A toy's gear train needs its middle gear. It takes the drive from a motor pinion and passes it on, slower, to the gear on the wheel's axle.

It spins on a fixed 1.0 mm steel pin between two plastic walls 3.4 mm apart. Measure along the pin from the inner wall:
- Pinion: 8 teeth, module 0.3, 20°, profile shift +0.3, from 0.1 to 2.7. Its axis is 6.3 mm away.
- Axle gear: 32 teeth, module 0.3, shift -0.3, from 1.8 to 3.15. Its axis is 6.15 mm away on the other side, 3 mm lower.
- Housing: radius 5.55 round the pin, as far as 1.7.

Top speed is about 2,600 rpm. A stalled wheel puts about 0.5 N on the slow teeth. The train is greased and shut in. The pin is pushed in from the outer side. Quantity: 400,000 a year.

The centres settle the teeth. 6.3 mm at module 0.3 is 42 teeth in all, so 34 against the pinion's 8; 6.15 mm is 41, so 9 against 32. Shifts of -0.3 and +0.3 answer those of the neighbours, and 0.06 of backlash comes off the large wheel.

I mould both gears in one piece, in the same half of the mould, so they run true to the bore. PA6 fills the hub under the nine teeth, where only about 0.5 mm remains round the 1.08 bore, and it runs well on greased steel.

The large wheel is 1.1 wide and ends 1.35 from the inner wall, clear of the axle gear at 1.8. The piece is 3.2 long in 3.4. A boss 2.2 across and 0.15 high meets the inner wall, so the wheel's face doesn't rub. The gate lies in a well 0.4 deep. The outer end of the bore is countersunk for the pin.

The part in CadQuery (millimetres):

```python
"""Idler. z = 0 is the face of its boss, 0.1 from the inner wall, and z runs along the pin toward the outer wall."""

import cadquery as cq
from math import acos, cos, hypot, pi, radians, sin, tan

AXLE_D = 1
BORE_CHAMFER = 0.2
RUNNING_PLAY = 0.08
SEAT_D = AXLE_D + RUNNING_PLAY
MODULE = 0.3
IDLER_TEETH = (34, 9)
SHIFT = 0.3  # plus on the pinions, minus on the wheels
BACKLASH = 0.06  # all off the wheels' teeth: the centres stay nominal, for a contact ratio of 1.3, and of 1.2 with all play taken up
ROOT_R = 0.3 * MODULE
INNER_WALL = (6.1, 7.3)  # faces of the two walls that carry the gears, along the pin from the toy's middle
OUTER_WALL = (10.7, 12.1)
END_PLAY = 0.1
IDLER_WHEEL_W = 1.1
IDLER_THRUST = (2.2, 0.15)
GATE_WELL = (1.6, 0.4)  # diameter and depth: a gate's vestige stays under the faces that run on the chassis
GEAR_GATE = 2.8  # from the axis, in a gear's web


def gate_well(x, z, up):
    """The well for a pin gate, in a face at z that looks up (1) or down (-1)."""
    diameter, depth = GATE_WELL
    return cq.Workplane("XY", origin=(x, 0, z)).circle(diameter / 2).extrude(-up * depth)


def gear_outline(teeth, shift):
    """Involute teeth of 20 degrees, one of them on +x."""
    pitch, pressure = MODULE * teeth / 2, radians(20)
    base, root, tip = pitch * cos(pressure), pitch - MODULE * (1.25 - shift), pitch + MODULE * (1 + shift)
    thick = MODULE * (pi / 2 + 2 * shift * tan(pressure)) - (BACKLASH if shift < 0 else 0)

    def at(r, way, k):
        roll = acos(min(base / r, 1))
        a = 2 * pi * k / teeth + way * (thick / (2 * pitch) + tan(pressure) - pressure - tan(roll) + roll)
        return r * cos(a), r * sin(a)

    start = max(base, root)
    outline = cq.Workplane("XY").moveTo(*at(root, -1, 0))
    for k in range(teeth):
        if root < base:
            outline = outline.lineTo(*at(base, -1, k))
        outline = (
            outline.threePointArc(at((start + tip) / 2, -1, k), at(tip, -1, k))
            .threePointArc(at(tip, 0, k), at(tip, 1, k))
            .threePointArc(at((start + tip) / 2, 1, k), at(start, 1, k))
        )
        if root < base:
            outline = outline.lineTo(*at(root, 1, k))
        outline = outline.threePointArc(at(root, 0, k + 0.5), at(root, -1, k + 1))
    return (
        cq.Sketch()
        .face(outline.close().val())
        .vertices()
        .filter(lambda v: hypot(v.X, v.Y) < root + 0.01)
        .fillet(ROOT_R)
        .reset()
    )


IDLER_L = OUTER_WALL[0] - INNER_WALL[1] - 2 * END_PLAY

gears = cq.Workplane("XY", origin=(0, 0, IDLER_THRUST[1]))
wheel = gears.placeSketch(gear_outline(IDLER_TEETH[0], -SHIFT)).extrude(IDLER_WHEEL_W)
pinion = gears.placeSketch(gear_outline(IDLER_TEETH[1], SHIFT)).extrude(IDLER_L - IDLER_THRUST[1])

idler = (
    cq.Workplane("XY")
    .circle(IDLER_THRUST[0] / 2)
    .extrude(IDLER_THRUST[1])
    .union(wheel)
    .union(pinion)
    .faces(">Z")
    .workplane(origin=(0, 0, IDLER_L))  # the pin comes from this end
    .cskHole(SEAT_D, SEAT_D + 2 * BORE_CHAMFER, 60)
    .cut(gate_well(GEAR_GATE, IDLER_THRUST[1], -1))
)

result = idler
```
